The motor of a food slicer lies under a lift-off hood of 1.2 mm stainless sheet. Its left side is still open; design the panel that closes it. Coordinates are y (toward the front of the blade) and z (up).

- The hood's open edge runs from (−193, 16) up to (−161, 70), then level to (−10.5, 70). The panel joins it flush.
- A fixed plate stands 0.5 mm inside the panel. It has M5 threads at (−147, 16) and (−42, 10) for thumb screws with 14 mm collars.
- Tightening them by hand must draw the panel onto the plate without straining the hood.
- Heads of 9 mm screws at (−146, −43) and (−34, −30) must stay free, so that the hood lifts straight off.
- It is washed every day.
- One for each machine, 150 a year.

A flat panel is enough, laser-cut from the same 1.2 mm stainless 304 as the hood, so that the seam welds evenly and can be ground flush. It is 182.5 mm long and 90 mm high and follows the hood's edge.

The lower edge stops at z −20, which leaves 5.5 mm above the higher screw head. Two 5.5 mm holes take the thumb screws.

The plain sheet is soft enough to close the 0.5 mm gap. The stiffer place is the hole at (−147, 16), 40 mm from the sloping seam. A strip 40 mm long and 80 mm wide has a second moment of area of 80 × 1.2³ / 12 = 11.5 mm⁴. It bends by 0.5 mm under 3 × 200,000 × 11.5 × 0.5 / 40³ = 54 N, with about 110 MPa at the seam, where 304 yields at about 210 MPa. An M5 thumb screw turned by hand with 0.5 N m pulls with about 500 N.

The two holes are the panel's only openings. A slit from each hole to the lower edge would hardly soften the sheet between hole and seam. Like any other cut-out, it would hold fat on a panel that is washed every day.

CAD program (FreeCAD, mm):

```python
"""Hood side."""

import FreeCAD as App
import Part
from FreeCAD import Vector

X = Vector(1, 0, 0)
CLEARANCE = {3: 3.4, 4: 4.5, 5: 5.5, 6: 6.6, 8: 9, 10: 11}  # ISO 273, medium
SKIN = 1.2
STOUT = 2
WEB = 3
COVER_PLAY = 0.5
GUARD_Y = -8
SEAT_HALF = 47
SLIDE_PLAY = 0.3
CHEEK_OUT = SEAT_HALF + SLIDE_PLAY + WEB
NOSE_Y = -190
HEAD_TOP = 70
NOSE_Z = 16
NOSE_TOP_Y = -161
HOOD_HEM = -20
HOOD_KNOBS = [(-147, 16), (-42, 10)]
SPINDLE_FRONT = GUARD_Y - STOUT


def at_x(x, points):
    return [Vector(x, *p) for p in points]


def slab(x, corners, thickness):
    """A polygon in (y, z), extruded toward +x; a third number rounds that corner."""
    points = at_x(x, [c[:2] for c in corners])
    solid = Part.Face(Part.makePolygon(points + points[:1])).extrude(X * thickness)
    for corner in corners:
        if len(corner) > 2:
            middle = Vector(x + thickness / 2, *corner[:2])
            edges = [e for e in solid.Edges if e.CenterOfMass.distanceToPoint(middle) < 0.01]
            solid = solid.makeFillet(corner[2], edges)
    return solid


def drill(shape, spots, way, d, depth):
    """A hole from each spot along way."""
    return shape.cut([Part.makeCylinder(d / 2, depth, s, way) for s in spots])


HOOD_INSIDE = CHEEK_OUT + COVER_PLAY
HOOD_HALF, HOOD_BACK, HOOD_CROWN, HOOD_BROW = HOOD_INSIDE + SKIN, SPINDLE_FRONT - 0.5, (NOSE_TOP_Y, HEAD_TOP), (NOSE_Y - 3, NOSE_Z)
HOOD_SIDE = [HOOD_CROWN, (HOOD_BACK, HEAD_TOP), (HOOD_BACK, HOOD_HEM, 3), (NOSE_Y + 12, HOOD_HEM, 3), (NOSE_Y, -6), (NOSE_Y, NOSE_Z - 6), HOOD_BROW]  # it ends above the guide screws


# Welded on and ground flush, as the hood is too deep for the brake to fold both sides
side = slab(-HOOD_HALF, HOOD_SIDE, SKIN)
side = drill(side, at_x(-HOOD_HALF, HOOD_KNOBS), X, CLEARANCE[5], SKIN)  # the only openings, as others would hold fat

result = side
Part.show(result)
```
